- Closes the open end of a vehicle's bumper tube, which travels 51 mm above the floor, at ankle height.
- The tube is steel, 38.1 mm outside with a 3 mm wall, and its end is cut square.
- Beyond the tube's end there are 9 mm before the cap would stand out past the vehicle's side.
- No edge may be left that cuts a shoe or catches on a carton.
- Load: glancing knocks only.
- It stays on for the life of the bumper and is painted with it.
- 800 a year.

A thin disc would leave a sharp rim and would have to be held in place by hand for welding. A turned plug solves both. It starts as a slice of S235 bar of the tube's own diameter, so the outside needs no cut.

One side has a spigot 5 mm long and 31.7 mm across. It enters the 32.1 mm bore with 0.4 mm of play and centres the cap while it is welded. A 1 mm chamfer helps it in.

The other side stands 5 mm out of the tube, within the 9 mm allowed. Its rim has a 3 mm bevel, which takes away the edge and leaves a 2 mm band at full diameter beside the joint, where the weld goes.

The model, in OpenSCAD:

```openscad
// Bumper cap.

$fn = 96;

BUMPER_D = 38.1;
BUMPER_WALL = 3;
CAP_L = 5;
CAP_BEVEL = 3;
SPIGOT_BEVEL = 1;

spigot = BUMPER_D / 2 - BUMPER_WALL - 0.2;

rotate_extrude()
    polygon([
        [0, -CAP_L],
        [spigot - SPIGOT_BEVEL, -CAP_L],
        [spigot, -CAP_L + SPIGOT_BEVEL],
        [spigot, 0],
        [BUMPER_D / 2, 0],
        [BUMPER_D / 2, CAP_L - CAP_BEVEL],
        [BUMPER_D / 2 - CAP_BEVEL, CAP_L],
        [0, CAP_L]
    ]);
```
